Front wall of a laboratory chiller's frame, carrying the machine's face. Points are (x,z) in mm from centre plane and floor; y runs back from its front.

- Base pan, top at z 102: joined at (±177.5,48), (±130,85), (0,85).
- Deck and top rails, sides at x ±189: joined at y 14.8 and 29.8, z 411, and y 24.8, z 628; 100 N from the deck.
- Condenser behind: fins 294 x 300 about (0,254), 750 m³/h, screws at (±162,156.5), (±162,336.5).
- Tank, entering from the front: x -177 to -93, z 429 to 632; behind the wall it has a filler neck up to z 654, y 135 to 183, a tail that from y 119 back is all above z 517, and a jacket of 8 mm soft foam, x -185 to -99; drain hose at (-126,413).
- M4 screws: fascia (10,445), (10,572), (176,495), (176,572); centre cover (-58.5,450), (-58.5,550).
- Sockets for 8 mm holes: grille (±177,125), (±177,375); top cover x -60 and 150, y 12.8, z 660.8.
- Passages: gauge hose (146,452), 20 mm grommet (99,563), sounder (72,595), a hand (75,487).
- 1,500 a year; joints must earth it.

Grille, centre cover and fascia take their places from this wall, so one laser cut sets all the holes. It is 1.5 mm steel DC01, bent and powder coated. The rivet seats are masked, because bare metal there earths the frame.

Both sides turn back 40 mm as corner posts. They share the deck's 100 N, 50 N each. The posts start 2 mm above the base pan, while the sheet runs on down in front of it to be riveted. The top edge turns back 24 mm and holds the cover's sockets.

The air window is 296 x 292 mm. It laps 4 mm over the fins above and below, so air does not slip past them there. At each side it is 1 mm wider than the fins, and a little air does. The speed is 0.208 m³/s / 0.086 m² = 2.4 m/s.

The tank's window, 92 x 214 mm, clears it by 3 mm on the left and 5 mm on the right. The tank goes in 20 mm low until its filler neck is through: 654 - 20 = 634, under the window's top edge at 641. Only its tail is in the window by then: 517 - 20 = 497, over the bottom edge at 427. The tank is then lifted 20 mm, and its deep front follows. On the left the foam is 5 mm too wide for the window, and is squeezed on its way in. The notch for the drain hose leaves only a 3 mm strip over the air window. I accept that, since the posts carry the load past it.

CAD program (CadQuery, mm):

```python
"""Bulkhead."""

import math
import cadquery as cq

SIDES = (-1, 1)
CLEAR_M4 = 4.8
RIVET_HOLE = 4.2
SOCKET_HOLE = 8
SOCKET_LIP = 2
GROMMET_HOLE = 20
HEIGHT = 664
SKIN = 1.2
FRAME = 1.5
PAN = 2
FRONT_Y = SKIN
POST_X, POST_DEPTH, FRAME_LOW = 190.5, 40, 41
CASTOR_H = 100
BASE_Z = CASTOR_H + PAN
UPRIGHT_FLANGE = 24
UPRIGHT_RELIEFS = (2, 5)
AIR_WINDOW, TANK_WINDOW, REACH_WINDOW = (296, 292, 5), (92, 214, 3), (100, 100, 8)  # in the bulkhead
TANK_WINDOW_AT, REACH_WINDOW_AT, GAUGE_HOSE_HOLE = (-134, 534), (75, 487), 24
SPIGOT_NOTCH = (28, 32, 6)  # under the tank's window
RAIL_EDGE = 171.5
SKIRT_RIVET_X, SKIRT_RIVET_Z = 177.5, 48
FRONT_RIVETS = [(s * SKIRT_RIVET_X, SKIRT_RIVET_Z) for s in SIDES] + [(x, 85) for x in (-130, 0, 130)]
DECK_RIVET_Z, DECK_RIVET_YS, RAIL_RIVET_Z, RAIL_RIVET_Y = 411, (16, 31), 628, 26  # ys here and in COVER_STUDS count from the case's front, FRONT_Y ahead of this sheet
COVER_STUDS = [(-60, 14), (150, 14)]
GRILLE_POSTS = [(s * 177, z) for s in SIDES for z in (125, 375)]
CENTRE_X = -58.5
CENTRE_POST_ZS = (450, 550)
NOSE_GAP = 0.5
FASCIA_SCREWS = [(10, 445), (176, 495), (10, 572), (176, 572)]
SOUND_HOLES, SOUND_HOLE = [(72 + 11 * i, 595 + 11 * j) for i in (-1, 0, 1) for j in (-1, 0, 1)], 8  # in the bulkhead behind the sounder
GAUGE = cq.Vector(146, -50, 452)  # seat of the bezel
TANK_DRAIN = cq.Vector(-126, -NOSE_GAP, 413)
COIL = cq.Vector(0, 42.5, 254)
TUBE_PITCH = 30
COIL_SCREW_X = 162
COIL_SCREW_ZS = (-3.25 * TUBE_PITCH, 2.75 * TUBE_PITCH)
FRONT_GROMMET = (99, 563)
COIL_SCREWS = [(s * COIL_SCREW_X, COIL.z + z) for s in SIDES for z in COIL_SCREW_ZS]


def setback(t):
    """From a bend's outside corner to where the flat begins."""
    return 2 * t


def flange(corner, out, along, t, high, length):
    """A square bend and its leg. The sheet arrives along out; high counts from the corner."""
    back, diagonal = setback(t), math.sqrt(0.5)
    inner = back - t
    return (
        cq.Workplane(cq.Plane(origin=corner, xDir=out, normal=along))
        .moveTo(-back, 0)
        .threePointArc((-back + back * diagonal, back - back * diagonal), (0, back))
        .lineTo(0, high)
        .lineTo(-t, high)
        .lineTo(-t, back)
        .threePointArc((-back + inner * diagonal, back - inner * diagonal), (-back, t))
        .close()
        .extrude(length)
    )


def window(at, size):
    """A rounded rectangle through the sheet."""
    width, height, radius = size
    return (
        cq.Workplane("XZ", origin=(at[0], 0, at[1]))
        .rect(width, height)
        .extrude(-FRAME)
        .edges("|Y")
        .fillet(radius)
    )


top = HEIGHT - SKIN - SOCKET_LIP
under, over = UPRIGHT_RELIEFS

# Sheet, corner posts and top flange
flat = POST_X - setback(FRAME)
sheet = cq.Workplane("XY", origin=(-flat, 0, FRAME_LOW)).box(
    2 * flat, FRAME, top - setback(FRAME) - FRAME_LOW, centered=False
)
rail = flange((RAIL_EDGE - under, 0, top), (0, 0, 1), (-1, 0, 0), FRAME, UPRIGHT_FLANGE, 2 * (RAIL_EDGE - under))
post = flange((POST_X, 0, BASE_Z + under), (1, 0, 0), (0, 0, 1), FRAME, POST_DEPTH, top - over - BASE_Z - under)
sheet = sheet.union(rail).union(post).union(post.mirror("YZ"))

# Rivet holes through both posts
rivets = [(y, DECK_RIVET_Z) for y in DECK_RIVET_YS] + [(RAIL_RIVET_Y, RAIL_RIVET_Z)]
sheet = (
    sheet.copyWorkplane(cq.Workplane("YZ", origin=(-POST_X, 0, 0)))
    .pushPoints([(y - SKIN, z) for y, z in rivets])
    .circle(RIVET_HOLE / 2)
    .cutBlind(2 * POST_X)
)

# Windows
for at, size in (
    ((0, COIL.z), AIR_WINDOW),
    (TANK_WINDOW_AT, TANK_WINDOW),
    (REACH_WINDOW_AT, REACH_WINDOW),  # reaches the back of gauge and display
    ((TANK_DRAIN.x, TANK_DRAIN.z + SPIGOT_NOTCH[2]), SPIGOT_NOTCH),
):
    sheet = sheet.cut(window(at, size))

# Holes in the sheet
for points, d in (
    (FRONT_RIVETS, RIVET_HOLE),
    (COIL_SCREWS + FASCIA_SCREWS + [(CENTRE_X, z) for z in CENTRE_POST_ZS], CLEAR_M4),
    (GRILLE_POSTS, SOCKET_HOLE),
    ([(GAUGE.x, GAUGE.z)], GAUGE_HOSE_HOLE),
    (SOUND_HOLES, SOUND_HOLE),
    ([FRONT_GROMMET], GROMMET_HOLE),
):
    sheet = sheet.copyWorkplane(cq.Workplane("XZ")).pushPoints(points).circle(d / 2).cutBlind(-FRAME)

# Cover studs in the top flange
sheet = (
    sheet.copyWorkplane(cq.Workplane("XY", origin=(0, 0, top)))
    .pushPoints([(x, y - FRONT_Y) for x, y in COVER_STUDS])
    .circle(SOCKET_HOLE / 2)
    .cutBlind(-FRAME)
)

result = sheet
```
